The moving mast of a pallet stacker has two upright steel channels that face each other. Near the bottom something must hold them at their distance. It also serves as the target for two switches that tell whether the forks are low.

- Datum: the channels' lower ends and the plane of their front faces.
- The flanges are 16 thick, and their tips are 410 apart.
- The fork carriage runs behind, 20 from the front plane. Its rollers run on the flanges' inner faces, to within 0.5 of the tips.
- Two inductive switches, 12 in diameter, look at the front plane from 3 ahead, 94 and 130 left of the middle. With the mast down they are 121 above the datum.
- They must see steel with the mast down, and lose it once the mast has risen about 90.
- An off-centre load pushes the channels apart with up to 4 kN, at the middle of their webs, 60.5 behind the front plane.
- One per truck, 60 a year.

The switches fix the height. The lower edge lies 30 above the channel ends, so it passes the switch axes after 91 of rise. The upper edge, at 130, covers the whole sensing face with the mast down. That makes the plate 100 high.

It is 410 long and fits between the flange tips, with its front in their plane, so the switches keep their 3 mm gap. A plate lapped over the front would strike them.

At 15 thick it nearly matches the 16 flanges for a sound weld, and leaves 5 to the carriage behind. It is welded on both faces, and the back welds are ground flush with the flanges' inner faces, where the carriage's rollers run.

The 4 kN side push acts 53 behind the plate's middle, so it bends the plate with 212 N m. That gives 57 MPa, and the pull itself 3 more. Welds 3 deep on both faces bear about 66 MPa. The steel yields at 355, so strength does not set the thickness.

A plain laser-cut rectangle in S355, the grade of the mast, is enough. It needs no holes, and it is painted after welding.

The part in CadQuery (millimetres):

```python
"""Inner tie, drawn flat: x across the mast, y up from the floor, z toward the front, with the front face at z = 15.
The mast is drawn raised by 36, so the channels' lower ends lie at y = 119."""

import cadquery as cq

RAISED = 36  # how far the mast is raised as drawn
FOOT_Z = 28
FOOT_T = 40
FOOT_TOP = FOOT_Z + FOOT_T
RAIL_W = 50
INNER_X = 255
BASE_T = 15
BASE_TOP = FOOT_TOP + BASE_T
INNER_Z0 = BASE_TOP + RAISED

tie = (
    cq.Workplane("XY")
    .center(0, INNER_Z0 + 80)
    .rect(2 * (INNER_X - RAIL_W), 100)
    .extrude(15)
)

result = tie
```
